This is the fixed half of a six-way rotary valve for solvents at up to 17 bar and 180 mL/min. The moving half is a PTFE disc with an 11.5 mm face, pressed on with about 325 N. Its grooves are 1.5 mm wide and end on a circle of 4 mm radius, every 60°.

The valve's axis is horizontal. One way must point straight up and one straight down, with the other four at 60° steps between. All six take 1/4-28 flat-bottom fittings, 8 mm deep. The upper and lower ones carry Luer mounts, whose seats must lie 10 mm from the axis because the column's height is reckoned from there.

Behind is an aluminium head, 46 x 48 mm, with three M3 threads at 14.5 mm radius: one level with the axis, the others 120° on. Solvents run from water to dichloromethane. We build 600 valves a year, and leakage between neighbouring ways spoils a run.

Seats 10 mm from the axis and ports 8 mm deep give a disc of 18 mm radius. It is turned from PEEK, which takes fine threads and a lapped face for the PTFE to seal on.

At 20 mm thickness the ports lie at mid-height with nearly 7 mm of material on either side. At their inner ends, neighbouring ports are still 5 mm apart. From each port floor a 1.8 mm passage runs inwards to meet a 1.5 mm hole that comes straight in from the sealing face on the 4 mm circle. Both end where they meet, so little solvent stays behind. The 1.5 mm holes match the rotor's grooves; at 180 mL/min the solvent moves through them at 1.7 m/s.

Three 3.4 mm screw holes sit midway between ports, with 2.4 mm of wall to the nearest thread. The ports are cut in turn on an angle plate, and the sealing face is lapped last.

The part in FreeCAD (millimetres):

```python
"""Stator. The valve's horizontal axis is Z here, with the sealing face at -Z; up is -Y."""

import math

import FreeCAD as App
import Part
from FreeCAD import Vector

Z = Vector(0, 0, 1)
THREADS = {3: (0.5, 2.5), 4: (0.7, 3.3), 4.83: (0.794, 4.1), 5: (0.8, 4.2), 6: (1, 5), 6.35: (0.907, 5.5), 7.94: (1.058, 6.9), 10: (1, 9), 16: (1, 15)}
CLEAR = {3: 3.4, 4: 4.5, 5: 5.5}
PORT = 6.35
PORT_DEPTH = 8
STATOR_D, STATOR_T, PORT_CIRCLE, GROOVE = 36, 20, 4, 1.5
PORT_ANGLES = range(30, 390, 60)
STATOR_SCREWS = [(14.5 * math.cos(math.radians(a)), 14.5 * math.sin(math.radians(a))) for a in (0, 120, 240)]


def radial(angle):
    return Vector(math.cos(math.radians(angle)), math.sin(math.radians(angle)), 0)


def holes(shape, points, way, *steps):
    """Holes from the points along a way; each step is a diameter and a depth."""
    for d, depth in steps:
        for p in points:
            # start 1 mm outside the part for a clean cut
            shape = shape.cut(Part.makeCylinder(d / 2, depth + 1, p - way, way))
    return shape


def ports(shape, points, way, passage, size=PORT, depth=PORT_DEPTH):
    """Flat-bottom tube ports, with the passage beyond."""
    pitch, core = THREADS[size]
    return holes(shape, points, way, (size, round(depth - 1.65 * pitch, 1)), (core, depth), passage)


stator = Part.makeCylinder(STATOR_D / 2, STATOR_T, Vector(0, 0, -STATOR_T / 2))
for a in PORT_ANGLES:
    stator = ports(stator, [radial(a) * (STATOR_D / 2)], radial(a) * -1, (1.8, STATOR_D / 2 - PORT_CIRCLE + 0.5))
stator = holes(stator, [radial(a) * PORT_CIRCLE - Z * (STATOR_T / 2) for a in PORT_ANGLES], Z, (GROOVE, STATOR_T / 2))
stator = holes(stator, [Vector(x, y, STATOR_T / 2) for x, y in STATOR_SCREWS], Z * -1, (CLEAR[3], STATOR_T))

result = stator
Part.show(result)
```
